- Needed: the root fitting of a drone's folding arm, 4,000 a year. It joins a carbon tube to a hinge.
- Datum: middle of the butt face; x outward, hinge pin along z, mm.
- Tube: 50 outside, 47 inside, starting 8 from the face and leaving at 8.8° toward +z. It comes with two holes, 69 from the datum along its axis: 6.1 on the -y side for the sensor, 3.3 on the +y side for a locking screw.
- Fork: butts at x 0 with a 57 x 50 ring. Its lugs stand 42.2 apart about a 10 mm pin at y 40. The arm folds by up to 130.5°.
- Hinge bushes: 12 outside, 12 long, with 18 x 1 flanges.
- Latch: an M5 screw along x at y -44 pulls 4.5 kN onto a 3 mm wear plate, whose back lies at x 12, with 3 mm pegs at y -36.5, z ±8. The screw swings out toward -y.
- The latch lever lies along the -y side. Its heel comes down 68 out, over a 6 x 12 sensor. Its catch takes M3 screws at x 48 and 55, z 12.5.
- Cables run through the middle.
- Rotor thrust: 510 N, 730 out, across the tube. Used in rain.

The thrust bends the tube's root by up to 372 N·m, so the fitting holds a long piece of tube: a 50.2 mm bore, 78 deep, with 0.1 mm all round for adhesive. The wall is about 2 mm at the outer end and thickens toward the hinge, as the moment passes from tube to metal. That taper is also the forging draft.

It is forged in 7075-T6 because tongue, latch ear and barrel point different ways. Milling then finishes the butt face, the tongue's sides and the seat of the wear plate. After that it must be anodised, and the adhesive must cover the tube's cut end too, because bare aluminium corrodes against wet carbon.

The tongue is 40 mm high, so two 1 mm bush flanges leave 0.2 mm between the lugs. A gusset leads its load into the barrel.

The ear is slotted 7.4 mm wide and open outward, so the latch screw swings clear. A flat along the barrel takes the lever's heel, with a 6.1 mm hole for the sensor. An M3 thread opposite takes a screw that keeps the tube from turning. Two more hold the lever's catch.

The model, in CadQuery:

```python
"""Arm socket left. Here x runs along the tube: the brief's axes, turned by 8.8° about y on the same origin."""

import math
import cadquery as cq

PITCH = {3: 0.5, 4: 0.7, 5: 0.8, 6: 1, 8: 1.25, 10: 1, 12: 1}  # M10 and M12 are fine
DIHEDRAL = 8.8
TUBE_D = 50
TUBE_START = 8
SOCKET_L, SOCKET_BORE, SOCKET_MOUTH, MOUTH_CHAMFER = 86, 50.2, 46.8, 1
HINGE_Y = 40
KNUCKLE_R = 12
TONGUE_HALF = 20
SPOT_D = 27
EAR_R = 7
EDGE_R = 3
GUSSET = [(0, 28.5, 21.5), (20, 24, 18), (54, 16, 8)]  # from the tongue into the socket: station, offset, radius
TONGUE_SPOTS = [(0, 0), (11, 6)]  # from the pin: seat of the bush, and room for the lug when folded
BUSH_OD = 12
FORGE_STOCK = 1
FORGE_DRAFT = 3
SWITCH_D = 6
LATCH_Y = -44
LATCH_TIP = -50.5
EAR_HALF = 15
LATCH_SLOT = 7.4
LATCH_SEAT = 12
EAR_SLOT = (-66, -38.8)
PAD_Y, PAD_HALF, PAD_DRAFT = 31.2, 13, 1.5  # flat on the socket, under the lever
CAM_R = 10
CAM_THROW = 3
CAM_PAST = 8
CRADLE_T = 3
CRADLE_PEG_D = 3
CRADLE_PEGS = [(7.5, z) for z in (-8, 8)]
HEEL_X = 40
HEEL_D = 9
CATCH_Z = 12.5
CATCH_SCREW_X = (-14.5, -7.5)
LATCH_DRAW = 0.02  # the latch beds in by this much under its 4.5 kN
LEVER_X = LATCH_SEAT + CRADLE_T + CAM_R + CAM_THROW * math.cos(math.radians(CAM_PAST)) - LATCH_DRAW
SWITCH_X = round((LEVER_X + HEEL_X) / math.cos(math.radians(DIHEDRAL)))


def sin(a):
    return math.sin(math.radians(a))


def cos(a):
    return math.cos(math.radians(a))


def tan(a):
    return math.tan(math.radians(a))


def joint(tool):
    """Turns a body from the axes of the hinge to those of the tube."""
    return tool.rotate((0, 0, 0), (0, 1, 0), DIHEDRAL)


def block(xs, ys, half):
    return cq.Workplane("XY", origin=(xs[0], ys[0], 0)).box(
        xs[1] - xs[0], ys[1] - ys[0], 2 * half, centered=(False, False, True)
    )


def turned(profile, plane="XZ"):
    """A round body about x, from its (x, radius) profile."""
    return cq.Workplane(plane).polyline(profile).close().revolve(360, (0, 0, 0), (1, 0, 0))


def drafted(xs, ys, half, draft, r):
    """A block along x with corners of radius r, which narrows by the draft from the first x to the second."""
    length, width = xs[1] - xs[0], ys[1] - ys[0]
    inset = length * tan(draft)
    near = cq.Sketch().rect(width, 2 * half).vertices().fillet(r)
    far = cq.Sketch().rect(width - 2 * inset, 2 * half - 2 * inset).vertices().fillet(r - inset)
    return (
        cq.Workplane("YZ", origin=(xs[0], sum(ys) / 2, 0))
        .placeSketch(near, far.moved(cq.Location((0, 0, length))))
        .loft(ruled=True)
    )


HEEL_SEAT = PAD_Y - (SWITCH_X - HEEL_D / 2 - LATCH_SEAT) * tan(PAD_DRAFT)

# Forging: drawn along the tube, and parted on the joint face
eaves = TONGUE_HALF + FORGE_STOCK
roof = [(-KNUCKLE_R, eaves), (0, eaves + KNUCKLE_R * tan(DIHEDRAL + FORGE_DRAFT)), (KNUCKLE_R, eaves)]
tongue = (
    cq.Workplane("XY")
    .circle(KNUCKLE_R - FORGE_STOCK / 2)
    .extrude(1.5 * TONGUE_HALF, both=True)
    .rotate((0, 0, 0), (0, 0, 1), -45)
    .intersect(
        cq.Workplane("XZ").polyline(roof + [(-x, -z) for x, z in roof]).close().extrude(KNUCKLE_R, both=True)
    )
    .translate((-FORGE_STOCK, HINGE_Y, 0))
)

sections = [
    cq.Workplane(
        cq.Plane(
            origin=(x - FORGE_STOCK * cos(DIHEDRAL), y, FORGE_STOCK * sin(DIHEDRAL)),
            xDir=(0, -1, 0),
            normal=(cos(DIHEDRAL), 0, -sin(DIHEDRAL)),
        )
    )
    .circle(radius)
    .val()
    for x, y, radius in GUSSET
]
gusset = cq.Workplane(obj=cq.Solid.makeLoft(sections))

pad_low = -PAD_Y - (LATCH_SEAT + 6) * tan(PAD_DRAFT)
ear = (
    drafted((-6, 20), (LATCH_TIP, -12), EAR_HALF, FORGE_DRAFT, EAR_R)
    .cut(joint(block((LATCH_SEAT + FORGE_STOCK, 60), (-100, 100), 100)))
    .union(drafted((-6, SOCKET_L - 8), (pad_low, -12), PAD_HALF, PAD_DRAFT, EDGE_R))
)

barrel_r, barrel_l = (TUBE_D + 4.7) / 2, SOCKET_L + 10
barrel_end = SOCKET_L + FORGE_STOCK
socket = (
    turned(
        [
            (barrel_end, 0),
            (barrel_end, -barrel_r),
            (barrel_end - barrel_l, -barrel_r - barrel_l * tan(2.6)),
            (barrel_end - barrel_l, 0),
        ],
        "XY",
    )
    .union(ear)
    .cut(joint(block((-60, -FORGE_STOCK), (-100, 100), 100)))
    .union(gusset)
    .union(joint(tongue))
    .cut(
        turned(
            [
                (-10, 0),
                (-10, SOCKET_MOUTH / 2),
                (TUBE_START + 1, 22.6),
                (SOCKET_L + 2, 24.6),
                (SOCKET_L + 2, 0),
            ]
        )
    )
)

socket = socket.cut(joint(block((-20, 0), (-70, HINGE_Y - KNUCKLE_R), 50)))  # joint face
for x, y in TONGUE_SPOTS:
    for s in (1, -1):
        spot = cq.Workplane("XY", origin=(x, HINGE_Y + y, s * TONGUE_HALF)).circle(SPOT_D / 2).extrude(s * 10)
        socket = socket.cut(joint(spot))
socket = socket.cut(joint(block((LATCH_SEAT, 30), (-70, -PAD_Y - 0.4), 30)))  # seat of the cradle

latch_slot = (
    cq.Workplane("YZ", origin=(-5, sum(EAR_SLOT) / 2, 0))
    .slot2D(EAR_SLOT[1] - EAR_SLOT[0], LATCH_SLOT)
    .extrude(LATCH_SEAT + 7)
)
# On the edge of a joint face, where the harness bends
mouth_r = (SOCKET_MOUTH + 0.6) / 2 + MOUTH_CHAMFER + 1
mouth_chamfer = turned([(-1, 0), (-1, mouth_r), (5, mouth_r - 6), (5, 0)])
socket = socket.cut(joint(latch_slot)).cut(joint(mouth_chamfer))

r = SOCKET_BORE / 2
socket = socket.cut(
    turned(
        [
            (TUBE_START, 0),
            (TUBE_START, r),
            (SOCKET_L - 0.5, r),
            (SOCKET_L, r + 0.5),
            (SOCKET_L, 35),
            (SOCKET_L + 5, 35),
            (SOCKET_L + 5, 0),
        ]
    )
)

# Holes for the cradle's pegs and the bush
peg_holes = (
    cq.Workplane("YZ", origin=(-2, 0, 0))
    .pushPoints([(LATCH_Y + y, z) for y, z in CRADLE_PEGS])
    .circle((CRADLE_PEG_D + 0.1) / 2)
    .extrude(LATCH_SEAT + 4)
)
bush_hole = cq.Workplane("XY", origin=(0, HINGE_Y, 0)).circle(BUSH_OD / 2).extrude(TONGUE_HALF + 4, both=True)
socket = socket.cut(joint(peg_holes)).cut(joint(bush_hole))

# Holes through the barrel: an M3 thread, and the switch
socket = socket.cut(cq.Workplane("XZ", origin=(SWITCH_X, 30.1, 0)).circle(3 / 2).extrude(7))
socket = socket.cut(
    cq.Workplane("XZ", origin=(SWITCH_X, 5.6 - HEEL_SEAT, 0)).circle((SWITCH_D + 0.1) / 2).extrude(7.6)
)

# M3 threads for the catch, on the socket's flat: x along the lever, z out of the flat
catch = (
    cq.Location((LATCH_SEAT, -PAD_Y, 0))
    * cq.Location((0, 0, 0), (0, 0, 1), PAD_DRAFT)
    * cq.Location((-LATCH_SEAT, 0, 0))
    * cq.Location((0, 0, 0), (0, 1, 0), DIHEDRAL)
    * cq.Location((0, 0, 0), (1, 0, 0), 90)
    * cq.Location((LEVER_X + HEEL_X - HEEL_D / 2 - 1, CATCH_Z, 0))
)
core = (3 - PITCH[3]) / 2
depth = 6.5 + 2 * PITCH[3]
drilled = depth + 2.5 * PITCH[3]
thread = (
    cq.Workplane("XZ")
    .polyline(
        [
            (0, 2),
            (3 / 2, 2),
            (3 / 2, -depth),
            (core, -depth),
            (core, -drilled),
            (0, -drilled - core / tan(59)),
        ]
    )
    .close()
    .revolve(360, (0, 0, 0), (0, 1, 0))
)
for x in CATCH_SCREW_X:
    socket = socket.cut(cq.Workplane(obj=thread.val().moved(catch * cq.Location((x, 0, 0)))))

result = socket
```
